Please design the upper half of the drone's motor pod. Datum: the motor's axis and the arm's axis, which cross; the two halves meet in the plane of the arm. The lower half is a bowl, 130 mm across at the joint, with a tongue that stands up 3 mm inside your wall, at 63.3 mm radius at the joint and 63.2 mm at its tip. The arm is a tube, 50 mm outside and 48.4 mm inside, that ends 72 mm from the motor's axis; both halves together plug into it and are bonded. The motor is 100 mm across, and it is lowered in from above with a mounting plate 94 mm across. The propeller blades pass 42 mm above the arm's axis at 60 mm radius. With the lower half, yours passes the rotor's 96 N to the tube. Rain, sun and cooling air all reach it. 900 a year.

At 900 a year a moulding pays for its tool, and PA6-GF30 is stiff enough to help carry the arm. The wall is 1.5 mm, but 2.8 mm in the short neck, which may sink a little as it cools. From 130 mm across at the joint the flank leans in to 117 mm at the top, so the part leaves both mould halves freely.

The top is 37 mm above the arm's axis, about 5 mm under the blades. It turns inward to a 108 mm mouth, which leaves 4 mm round the motor and lets the 94 mm plate through.

The neck follows the 50 mm arm up to the tube's end, with a 5 mm blend into the bowl. From there a half-round seat, 48 mm outside and 44.4 mm inside, reaches 30 mm into the tube. Closed by the lower half, this ring sees 96 N × 72 mm = 7 N m, only 2 to 3 MPa. The inside of the wall fits over the tongue with 0.2 mm to spare at the joint and nearly 0.3 mm at the tip.

The model, in FreeCAD:

```python
"""Pod cowl."""

import FreeCAD as App
import Part
from FreeCAD import Vector

ARM_D = 50
GLUE = 0.4  # on the diameter, between the seat and the tube
TUBE_WALL = 0.8
TUBE_SEAT_D = ARM_D - 2 * TUBE_WALL - GLUE
LEAD_IN = 0.5
POD = [(58.5, 37), (63, 20), (65, 0), (63, -22), (58.5, -39), (44, -47)]
POD_ENDS = [(0.3, -0.95), (-1, 0)]
POD_WALL, POD_MOUTH, POD_NECK, POD_BLEND = 1.5, 54, 72, 5
POD_SEAT_L = 30
POD_BORE = 44.4
POST_R = 42
PLATE_Z = 9
PLATE_T = 4
MOTOR_Z = PLATE_Z + PLATE_T
MOTOR_H = 35
ROOM = 300  # side of the trimming boxes


def curve(points, ends):
    spline = Part.BSplineCurve()
    spline.interpolate(
        Points=points,
        InitialTangent=Vector(ends[0][0], 0, ends[0][1]),
        FinalTangent=Vector(ends[1][0], 0, ends[1][1]),
    )
    return spline


def inset(points, ends, wall, steps=16):
    """Points of a profile that lies one wall inside the given one."""
    points = [Vector(r, 0, z) for r, z in points]
    if not wall:
        return points
    line = curve(points, ends)
    edge = line.toShape()
    skin = []
    for k in range(steps + 1):
        u = line.parameterAtDistance(edge.Length * k / steps, line.FirstParameter)
        t = edge.tangentAt(u)
        skin.append(edge.valueAt(u) + Vector(t.z, 0, -t.x) * wall)
    return skin


def bowl(points, ends, wall=0.0):
    """A solid of revolution about z whose flank is a spline."""
    skin = inset(points, ends, wall)
    flank = curve(skin, ends).toShape()
    rest = Part.makePolygon([skin[-1], Vector(0, 0, skin[-1].z), Vector(0, 0, skin[0].z), skin[0]])
    face = Part.Face(Part.Wire([flank] + rest.Edges))
    return face.revolve(Vector(0, 0, 0), Vector(0, 0, 1), 360)


def pod_room(wall=POD_WALL):
    """The room inside the pod and its neck."""
    above = Part.makeBox(ROOM, ROOM, ROOM, Vector(-ROOM / 2, -ROOM / 2, POD[0][1] - wall))
    bore = Part.makeCylinder(
        POD_BORE / 2, POD_NECK + POD_SEAT_L - POST_R, Vector(-POST_R, 0, 0), Vector(-1, 0, 0)
    )
    return bowl(POD, POD_ENDS, wall).cut(above).fuse(bore)


def pod_skin():
    neck = Part.makeCylinder(ARM_D / 2, POD_NECK / 2, Vector(-POD_NECK, 0, 0), Vector(1, 0, 0))
    skin = bowl(POD, POD_ENDS).fuse(neck)
    # the seam where the neck meets the bowl
    widest = max(r for r, z in POD)
    seam = [e for e in skin.Edges if -widest < e.CenterOfMass.x < -POST_R]
    skin = skin.makeFillet(POD_BLEND, seam)
    seat = Part.makeCylinder(TUBE_SEAT_D / 2, POD_SEAT_L, Vector(-POD_NECK, 0, 0), Vector(-1, 0, 0))
    skin = skin.fuse(seat)
    tip = min(skin.Edges, key=lambda e: e.CenterOfMass.x)
    return skin.makeChamfer(LEAD_IN, [tip])


below = Part.makeBox(ROOM, ROOM, ROOM, Vector(-ROOM / 2, -ROOM / 2, -ROOM))
part = pod_skin().cut(below)
part = part.cut(pod_room())
part = part.cut(Part.makeCylinder(POD_MOUTH, MOTOR_H, Vector(0, 0, MOTOR_Z)))

result = part
Part.show(result)
```
